- Joins one or two outgoing cables to a flat copper bar in a 320 A meter socket. Two sit on live terminals, one on the neutral bar.
- Datum: the centre of the bar's M10 stud, on the bar's face. The cables come from below.
- Each cable is 6 AWG to 350 kcmil, up to about 17.3 mm across its strands, copper or aluminium.
- A conical washer 23 mm across and a 16 mm nut press the lug on the bar.
- An M16 x 1.5 screw, worked from the front, clamps each cable. At 31 N·m it presses with roughly 31,000 / (0.2 x 16) = 9.7 kN.
- On the live terminals a moving bypass blade comes down to 16.5 mm above the stud, just in front of the bar's face.
- 320 A continuous, in an outdoor box.
- 45,000 a year.

At 45,000 a year I want one profile and simple machining. The lug is sawn from an extruded aluminium bar, then drilled, tapped and tinned. Aluminium suits both kinds of cable, and the tin protects the joint with the copper bar.

The section is a 7 mm tang with a block 33 mm high below the stud. The tang ends 15.5 mm above the stud, 1 mm short of the bypass blade. Beside the stud hole it has (51 - 10.5) x 7 = 283 mm², or 1.1 A/mm² at 320 A.

Two 18 mm bores take the largest cables. At 26 mm pitch in a 51 mm width they leave 8 mm between them and 3.5 mm outside. The roof above them is 9.5 mm thick, which gives each screw about six turns of thread.

The block is only 22 mm deep along the cable, so the bores run on for 9 mm and cut shallow grooves in the tang. These stop just short of the washer, which keeps its full seat.

The model, in FreeCAD:

```python
"""Double lug."""

import FreeCAD as App
import Part
from FreeCAD import Vector

LUG_HOLE = 10.5  # lug M10
TAP_RUN = 1.5  # pitches of plain hole under a thread
DOUBLE = dict(width=51, tang=7, top=15.5, body=(-18.5, -40.5), height=33, ports=[-13, 13], port_d=18, port_z=14.5, screw=16, pitch=1.5, tapped=17)  # to 350 kcmil
RUN_OUT = 9
DOUBLE_HOLES = [(0, 0, LUG_HOLE)], [(x, DOUBLE["port_d"], 22 + RUN_OUT) for x in DOUBLE["ports"]]


def drilling(d, depth, start, direction):
    """The shape of a drilled hole, with the drill's point."""
    hole = Part.makeCylinder(d / 2, depth, start, direction)
    point = Part.makeCone(d / 2, 0, 0.3 * d, start + direction * depth, direction)
    return hole.fuse(point)


def lug_section(size):
    """The extruded section; the double lug has a lip along its top."""
    (near, far), top, tang, height = size["body"], size["top"], size["tang"], size["height"]
    shoulder = [(near, height - 3), (near + 2, height - 3), (near + 2, height)]
    points = [(far, 0), (top, 0), (top, tang), (near, tang), *shoulder, (far, height), (far, 0)]
    return Part.Face(Part.makePolygon([Vector(-size["width"] / 2, y, z) for y, z in points]))


def lug(size, holes, bores):
    body = lug_section(size).extrude(Vector(size["width"], 0, 0))
    # round the section's corners, along the whole width
    body = body.makeFillet(0.6, [e for e in body.Edges if e.BoundBox.XLength > size["width"] / 2])
    for x, y, d in holes:
        body = body.cut(Part.makeCylinder(d / 2, size["height"], Vector(x, y, 0)))
    for x, d, depth in bores:
        body = body.cut(drilling(d, depth, Vector(x, size["body"][1], size["port_z"]), Vector(0, 1, 0)))
    for x in size["ports"]:
        start, down = Vector(x, sum(size["body"]) / 2, size["height"]), Vector(0, 0, -1)
        body = body.cut(drilling(size["screw"] - size["pitch"], size["tapped"] + TAP_RUN * size["pitch"], start, down))
        body = body.cut(Part.makeCylinder(size["screw"] / 2, size["tapped"], start, down))
    return body.removeSplitter()


result = lug(DOUBLE, *DOUBLE_HOLES)
Part.show(result)
```
